A field rover carries its camera on a tall mast at the rear. This part holds the mast's socket between two upright plates. One is needed a year.

Datum: the mast's axis at the socket's foot face; x forward, z up.
- Socket foot: 66 mm across, held by three M5 screws on a 52 mm circle, one of them straight behind the axis.
- Upright plates: inner faces at y = ±154 mm. Leave 1.5 mm a side for shims that are picked at assembly. Each plate has clearance holes for M5 at x = 34 and 65, z = −5.
- Two leads, 5 and 3.5 mm thick, rise into the mast at y = ±3.5.
- Load: 100 N fore and aft, 1,073 mm above the foot.
- Outdoors, with sand and light rain.

The push makes 107 N·m at the foot. Each upright takes half of it through two screws 31 mm apart, which is 1.7 kN a screw. That asks for deep threads in the part's ends, so I cut it from 10 mm 6061-T6 plate: an M5 thread at mid-thickness keeps 2.5 mm of metal above and below, and runs 14 mm deep.

The plate is 305 mm long, which leaves the shim gaps. Over the screws it is 47 mm wide, 8 mm beyond each hole's centre. The mast stands behind the screws, so the middle widens into a tongue that reaches 34 mm behind the axis and backs the socket's foot. Three tapped holes take its screws, and an 18 mm hole lets the leads through. Two windows take out weight beside the centre line.

The outline is laser-cut. The threaded holes are made in a jig, because they set where the mast stands.

The part in OpenSCAD (millimetres):

```openscad
// Mast bridge. Its origin lies on the mast's axis at the plate's underside, 10 mm below the socket's foot face; x forward, z up.

$fn = 96;

THICK_T = 10;
FRAME_W = 305;
MAST_X = -550;
BRIDGE_SCREWS = [-516, -485];
MAST_BOLT_R = 26;
PITCH = 0.8;  // M5

half = FRAME_W / 2;
back = BRIDGE_SCREWS[0] - MAST_X - 8;
front = BRIDGE_SCREWS[1] - MAST_X + 8;
eps = 0.01;

module rectangle(x0, y0, x1, y1, radius) {
    offset(r = radius)
        translate([x0 + radius, y0 + radius])
            square([x1 - x0 - 2 * radius, y1 - y0 - 2 * radius]);
}

// A blind hole up from z = 0; it ends in the drill's point, under a thread in its core hole.
module tapped(d, depth) {
    core = (d - PITCH) / 2;
    floor_z = depth + 2 * PITCH;
    rotate_extrude()
        polygon([
            [0, -eps], [d / 2, -eps], [d / 2, depth],
            [core, depth], [core, floor_z], [0, floor_z + 0.6 * core]
        ]);
}

module edge_screws() {
    for (x = BRIDGE_SCREWS, side = [-1, 1])
        translate([x - MAST_X, side * half, THICK_T / 2])
            rotate([side * 90, 0, 0])
                tapped(5, 14);
}

module mast_bolts() {
    for (angle = [60, 180, 300])
        rotate(angle)
            translate([MAST_BOLT_R, 0, -eps])
                cylinder(d = 5, h = THICK_T + 2 * eps);
}

module outline() {
    // inner corners
    offset(r = -30) offset(delta = 30) {
        // outer corners round the mast; the crossbar's own stay sharp
        offset(r = 20) offset(delta = -20)
            polygon([
                [back, -half], [front, -half], [front, half], [back, half],
                [back, 70], [-34, 26], [-34, -26], [back, -70]
            ]);
        translate([back, -half])
            square([front - back, FRAME_W]);
    }
}

module bridge() {
    difference() {
        linear_extrude(THICK_T)
            difference() {
                outline();
                circle(9);
                for (y0 = [-60, 6])
                    rectangle(back + 10, y0, front - 10, y0 + 54, 6);
            }
        edge_screws();
        mast_bolts();
    }
}

bridge();
```
